Please design a tyre for a robot of up to 7.4 kg on six wheels that drives on floors and gravel and steers by skidding.

The wheel must be 72 mm across. The rim has two bead seats, 46 mm in diameter and 3 mm wide, with their outer sides at 12.8 mm from the tyre's middle plane. Flanges outside them are 48.6 mm across, and the beads will be glued. There is no air pressure: a sponge ring, 65 mm outside and 16 mm wide, sits inside and carries the tread. Keep the width under 36 mm, for the storage bay.

Load is 12 N a wheel, 18 N now and then, with about 10 N of scrub in any direction. Supply 30,000 a year.

Natural rubber grips and resists tearing when the wheel skids in a turn. It also stretches enough for a hollow tyre to be stripped off its core while warm, so it can be moulded in one piece.

The wall is 1.8 mm and the tread blocks 1.7 mm high. Together they fill the 3.5 mm between the 65 mm sponge and the 72 mm tread, so the sponge supports the tread directly. At the shoulders, between the tread and the side walls, the wall thins to 1.3 mm. That is enough: 10 N of scrub on 20 mm of its length is 0.4 MPa. The tyre is 30.5 mm wide; its side walls bulge over the rim's flanges.

The beads are 45.4 mm in bore, 0.6 mm under their seats, so they hold themselves in place while the glue sets.

The tread has 24 chevrons, about 9.4 mm apart. Their slanted blocks give edges both along and across the tread, for driving and for skidding. The two halves are a quarter pitch apart, so their blocks don't meet the floor together. Every other chevron has a shoulder block.

CAD program (build123d, mm):

```python
"""Tyre."""

from math import cos, degrees, radians, sin
from build123d import *

WHEEL_D = 72
RIM_D = 48.6
RIM_W = 28
RIM_SEAT_D = 46
RIM_FLANGE = 1.2
BEAD_W = 3
TYRE_W, TYRE_WALL, TREAD_H, TREADS = 30.5, 1.8, 1.7, 24
BEAD_Z, BEAD_D = RIM_W / 2 - RIM_FLANGE, RIM_SEAT_D - 0.6  # the beads are stretched onto their seats
TREAD_BLOCKS = [[(-3.4, 0.5), (2, 0.5), (4.6, 4), (1, 5.9)], [(1.7, 7), (5.3, 5.1), (8, 11), (3.9, 12.2)]]
SHOULDER_BLOCK = [(4.2, 13.2), (8.4, 12), (8.5, 16), (5.6, 16)]  # on every other chevron


def polar(r, angle):
    return r * cos(radians(angle)), r * sin(radians(angle))


def tyre_section(crown, side, bead):
    """The tyre's section, filled in to the axis: from the points of its beads round the side walls to the radius crown."""
    with BuildSketch(Plane.XZ) as section:
        with BuildLine():
            for way in (-1, 1):
                foot = [(r, way * z) for r, z in [(0, bead[0][1]), *bead]]
                widest, shoulder = (WHEEL_D / 2 - 7, way * side), (crown - 1.1, way * (side - 4.6))
                Polyline(*foot)
                TangentArc(widest, foot[-1], tangent=(-1, 0))
                TangentArc(widest, shoulder, tangent=(1, 0))
            ThreePointArc(shoulder, (crown, 0), (shoulder[0], -shoulder[1]))
            Line(foot[0], (0, -foot[0][1]))
        make_face()
    return section.sketch


def make_tyre_core():
    """The air inside the tyre, with the rim's room."""
    with BuildPart() as core:
        revolve(tyre_section(WHEEL_D / 2 - TREAD_H - TYRE_WALL, TYRE_W / 2 - TYRE_WALL, [(RIM_D / 2 + 1, BEAD_Z - BEAD_W)]), axis=Axis.Z)
        Cylinder(BEAD_D / 2, TYRE_W)
    return core.part


bead = [(RIM_D / 2 + 0.1, BEAD_Z), (RIM_D / 2 + 0.1, RIM_W / 2 - 0.4)]
with BuildPart() as blocks:  # two pitches of the tread
    for way, stagger in ((1, 0), (-1, 0.25)):
        for k, outlines in enumerate((TREAD_BLOCKS, [*TREAD_BLOCKS, SHOULDER_BLOCK])):
            for corners in outlines:
                along = sum(u for u, _ in corners) / len(corners)
                angle = 360 * (k + stagger) / TREADS + degrees(along / (WHEEL_D / 2))
                with BuildSketch(Plane(polar(WHEEL_D / 2 - 6, angle), x_dir=polar(1, angle + 90), z_dir=polar(1, angle))):
                    Polygon(*[(u - along, way * w) for u, w in corners[::way]], align=None)
                extrude(amount=7)
with BuildPart() as tyre:
    with PolarLocations(0, TREADS // 2):
        add(blocks.part)
    revolve(tyre_section(WHEEL_D / 2, TYRE_W / 2 - 0.2, bead), axis=Axis.Z, mode=Mode.INTERSECT)
    revolve(tyre_section(WHEEL_D / 2 - TREAD_H, TYRE_W / 2, bead), axis=Axis.Z)
    add(make_tyre_core(), mode=Mode.SUBTRACT)  # hollow

result = tyre.part
```
